We need the fine focus knob of a microscope, for both ends of one shaft. A turn moves the stage 0.1 mm, and the user must be able to read 2 µm. Heights are from the flat face of the coarse knob behind it, which is about 51 mm across.

- Shaft: 3.97 mm, with a flat 1.5 mm from its axis between heights 4.5 and 14. There it steps down to M3 and takes a washer of 7 mm and a lock nut. It ends at 19.5.
- The nut tightens on the shaft's step, not on the knob.
- A spring washer of 9 mm pushes on the knob's underside at height 1.5.
- A snap-in cap hides the nut: 34.4 mm across, 3 thick, with four barbs on 35.1 mm, 0.6 to 0.9 from its inner face.
- Torque: up to 0.016 N m. The scale must have no dead travel.
- Wiped with alcohol.
- 1,200 a year, two a stand.

The scale decides the shape. A hundred ticks make one tick 1 µm. On a skirt of 47 mm they stand 1.48 mm apart, while on the 39 mm grip it would be 1.23. The ticks are moulded in, 0.3 mm deep, so wiping can't remove them. They run down to the skirt's underside, 0.5 mm over the coarse knob's face. That face is plain, and without a mark on it 2 µm can't be read. So the coarse knob's designer is asked for a line there, 0.35 mm wide and 0.3 mm deep like the ticks, from 47 mm out to the edge of the flat at 51.

Dead travel would come from the shaft's flat, which is only 2.6 mm wide. There, 0.05 mm of play lets the knob turn 0.05/1.3 = 2.2° each way. That is 4.4° on reversing, over a whole tick. Moulding can't hold the bore closely enough, so three crush ribs opposite the flat press flat on flat over a length of 7 mm.

The torque is tiny, so ABS serves. The knob is hollow from both sides round a 1.5 mm floor, which keeps the walls thin and even. The upper hollow takes washer, nut and shaft end. Its mouth has a ledge 3 mm down, on which the cap lies flush, and a groove 0.3 mm deep for the barbs. That is shallow enough to be stripped off the mould without a slide, once the outside is free to spread. But a square upper flank would catch the mould's ridge by the full 0.33 mm, and the lip would shear. So that flank slopes at 45°, rising 0.33 mm from the groove's root to the wall of the mouth. It still holds the barbs. Twenty-four fine flutes give grip.

The part in FreeCAD (millimetres):

```python
"""Fine knob. A light press on the shaft; three crush ribs keep flat on flat at any scatter of the moulding, so the scale has no dead travel.
z = 0 is the skirt's underside, 0.5 above the coarse knob's flat face; FINE_S, FLAT_S and NUT_S count from the middle of the shaft."""

import FreeCAD as App
import Part
from FreeCAD import Vector
from math import cos, radians, sin, sqrt, tan

Z = Vector(0, 0, 1)


def polar(r, angle, z=0):
    return Vector(r * cos(radians(angle)), r * sin(radians(angle)), z)


FINE_D = 39
CAP_D = 34.5
SCALE_D = 47
SCALE_TICKS = 100
FINE_S = 120.5
FINE_L = 22.5
CAP_T = 3
CAP_CATCH = 0.31
CAP_BARB_H = 0.9
SHAFT_D, SHAFT_FLAT, FLAT_S, NUT_S, CRUSH_ANGLES = 4, 1.5, 126, 134, (100, 180, 260)


def outline(points):
    """A closed outline in the XZ plane: (u, v) is a corner, (u, v, r) a rounded one."""
    corners = [Vector(p[0], 0, p[1]) for p in points]
    edges, first, last = [], None, None
    for k, p in enumerate(points):
        corner = corners[k]
        start = middle = end = corner
        if len(p) == 3:
            radius = p[2]
            back = (corners[k - 1] - corner).normalize()
            ahead = (corners[(k + 1) % len(corners)] - corner).normalize()
            half = back.getAngle(ahead) / 2
            start = corner + back * (radius / tan(half))
            end = corner + ahead * (radius / tan(half))
            middle = corner + (back + ahead).normalize() * (radius / sin(half) - radius)
        if last is None:
            first = start
        else:
            edges.append(Part.LineSegment(last, start).toShape())
        if len(p) == 3:
            edges.append(Part.Arc(start, middle, end).toShape())
        last = end
    edges.append(Part.LineSegment(last, first).toShape())
    return Part.Face(Part.Wire(edges))


def turned(profile):
    """Revolves (r, z) points about z."""
    return outline(profile).revolve(Vector(0, 0, 0), Z, 360)


def fluted(d, count, flute_d, depth, z0, z1, taper):
    """Finger flutes round a knob; the radius of each flute grows by 'taper' from z0 to z1."""
    flute = Part.makeCone(flute_d / 2, flute_d / 2 + taper, z1 - z0, Vector(d / 2 + flute_d / 2 - depth, 0, z0))
    return [flute.rotated(Vector(0, 0, 0), Z, (k + 0.5) * 360 / count) for k in range(count)]


def d_shape(d, flat):
    """A round with one flat, 'flat' from the axis."""
    half = sqrt(d * d / 4 - flat * flat)
    a, b = Vector(flat, half, 0), Vector(flat, -half, 0)
    return Part.Face(Part.Wire([Part.Arc(a, Vector(-d / 2, 0, 0), b).toShape(), Part.LineSegment(b, a).toShape()]))


r, floor, ledge, bore = FINE_D / 2, NUT_S - FINE_S, FINE_L - CAP_T, CAP_D / 2
lip, root = ledge + CAP_BARB_H + 0.05, bore + CAP_CATCH + 0.02
groove = [(bore, lip + root - bore), (root, lip, 0.1), (root, ledge, 0.35)]  # for the cap's barbs; its upper flank slopes at 45 degrees, so that it strips off the mould

part = turned([(2.1, 1.4), (2.4, 1), (4.2, 1), (4.4, floor - 1.5, 0.6), (r - 2.5, floor - 1.5, 0.6), (r - 2.2, 0, 1), (SCALE_D / 2, 0), (SCALE_D / 2, 2), (r + 0.3, 3, 0.8), (r - 0.3, FINE_L, 1.2),
               (bore + 0.2, FINE_L), (bore + 0.02, FINE_L - 0.3), *groove, (r - 2.7, ledge), (r - 2.8, floor, 0.6), (0, floor), (0, FLAT_S - FINE_S), (2.02, FLAT_S - FINE_S)])
part = part.cut(d_shape(SHAFT_D - 0.06, SHAFT_FLAT).extrude(Vector(0, 0, floor)))
part = part.fuse([Part.makeCone(0.76 / 2, 0.66 / 2, NUT_S - FLAT_S - 1, polar(SHAFT_D / 2 + 0.28, angle, floor), -Z) for angle in CRUSH_ANGLES])
part = part.cut(fluted(FINE_D, 24, 2, 0.3, 5, FINE_L, 0.3))

tick = Part.makeBox(0.6, 0.35, 8, Vector(SCALE_D / 2 - 0.3, -0.175, -4))
part = part.cut([tick.rotated(Vector(0, 0, 0), Z, (k + 0.5) * 360 / SCALE_TICKS) for k in range(SCALE_TICKS)])  # one tick a micrometre

result = part.removeSplitter()
Part.show(result)
```
